On top of an inspection robot's inner frame, this part joins two folded sheet walls to the deck that carries a lidar and a camera mast, about 10 kg in all. With the lidar's axis as datum and y to the rear, the walls' outer faces stand at x = ±88 from y = −105 to 135, and their 3 mm flanges take M5 × 10 screws from below at x = ±70, y = −55, 15 and 85; four long M5 screws come down from the mast at (±70, 112) and (±46, 140) and reach 7 mm below the part's upper face. Between this face and the deck lies a 3 mm spacer, 164 mm wide and from y = −60 to 152. Two cable ways of 20 mm pass at (±51, 121), the lidar's screw at (0, 0) and its lead at (0, −25) must be reached from below, and 80 are made a year.

All the upper works hang on ten M5 threads, so thread depth sets the thickness. An 8 mm plate holds 7 mm of screw from either side, 1.4 diameters, without nuts that nobody could reach once the deck is on.

The plate is 176 mm wide, flush with the walls, and runs from y = −105 to 156. That leaves 13.5 mm of metal behind the rearmost threads, which take the mast's pull.

An opening of 100 × 160 mm in the middle gives access to the lidar's screw and lead and saves weight. Its edge stays 17.5 mm from the wall threads. The two 20 mm cable holes leave at least 7 mm to the nearest thread.

Everything is a flat outline with holes, so it is cut by laser from 6061-T6 plate, then drilled, tapped and tumbled. A folded sheet top would be lighter but too thin to thread.

The model, in build123d:

```python
"""Tower top."""

from build123d import *

FLOOR_Z = 302
TOWER_X = 88
TOWER_Y = 15
TOWER_L = 240
TOWER_TOP_T = 8
TOWER_HEAD_X = 70
TOWER_HEADS = (-70, 0, 70)
SPACER_Y = (-60, 152)
CABLE_WAY, CABLE_WAY_D = (51, 121), 20  # for the mast's cables; it passes an RJ45 or M12 plug
STAND_POSTS = [(k * x, y) for k in (1, -1) for x, y in ((70, 112), (46, 140))]


def pair(x, *rest):
    return [(x, *rest), (-x, *rest)]


TOWERS = [Pos(0, TOWER_Y, FLOOR_Z) * Rot(0, 0, a) for a in (0, 180)]


def spread(frames, points):
    return [(round((f * Pos(*q)).position.X, 3), round((f * Pos(*q)).position.Y, 3)) for f in frames for q in points]


TOWER_HEAD_BOLTS = spread(TOWERS, [(TOWER_HEAD_X, y) for y in TOWER_HEADS])

with BuildPart() as p:
    with BuildSketch():
        with Locations((0, (TOWER_Y - TOWER_L / 2 + SPACER_Y[1]) / 2 + 2)):
            RectangleRounded(2 * TOWER_X, SPACER_Y[1] + 4 - TOWER_Y + TOWER_L / 2, 14)
        with Locations((0, 10)):
            RectangleRounded(100, 160, 16, mode=Mode.SUBTRACT)
        with Locations(*pair(*CABLE_WAY)):
            Circle(CABLE_WAY_D / 2, mode=Mode.SUBTRACT)
        with Locations(*TOWER_HEAD_BOLTS, *STAND_POSTS):
            Circle(2.5, mode=Mode.SUBTRACT)
    extrude(amount=TOWER_TOP_T)

result = p.part
```
